- Job: carry one corner of the shelf that holds a floor scrubber's two water tanks.
- Datum: the inner face of an upright post, at the level of the shelf's underside.
- Post: 25 mm square steel tube, 3 mm wall, 4 mm outer corner radii.
- Shelf: 4 mm steel. Its 6.6 mm hole lies 18 mm out from the post's face, on the post's centre line, and takes an M6 × 10 screw from above.
- The shelf must lift off for service; the post stays.
- Load: up to 370 N down or 250 N up, at the screw. Down, that is a quarter of two full tanks (480 N) plus a front corner's share of a lifting actuator that stalls at 600 N.
- Environment: damp, with detergent.
- Needed: 400 a year, four to a machine.

The load sits 18 mm from the post, so this is a short cantilever. A flat plate does it: S235, laser cut, tapped M6 and welded to the post, then powder coated with the frame.

The width is 17 mm, because that is the flat left between the tube's 4 mm corner radii; a wider plate would hang over the rounding and leave a gap to weld.

The thickness is 6 mm. The M6 × 10 screw passes 4 mm of shelf and has 6 mm left, which the plate uses in full. Bending is 370 N × 18 mm over 17 × 6² / 6 = 102 mm³, or 65 MPa against a yield of 235 MPa.

The plate runs 10 mm past the hole's centre, 28 mm in all. No bend is needed: its top face is the shelf's seat.

The model, in CadQuery:

```python
"""Shelf lug. The post's inner face is y = 0; the plate's underside is z = 0, so the shelf's underside is z = 6."""

import cadquery as cq

R = 330
WALL = 4
BOSS_H = 12
SEAT_R = R - WALL - BOSS_H
TUBE = 25
RIVET_HEAD = 1
SHELF_LUG_T = 6
POST_R = SEAT_R - RIVET_HEAD - TUBE / 2
POST_BACK = POST_R - TUBE / 2
SHELF_SCREW_R = 270


def lug(width, length, thickness, holes, d):
    """A flat plate from y = 0 to its length, with tapped holes."""
    return (
        cq.Workplane("XY")
        .center(0, length / 2)
        .rect(width, length)
        .center(0, -length / 2)
        .pushPoints(holes)
        .circle(d / 2)
        .extrude(thickness)
    )


reach = POST_BACK - SHELF_SCREW_R

result = lug(TUBE - 8, reach + 10, SHELF_LUG_T, [(0, reach)], 6)
```
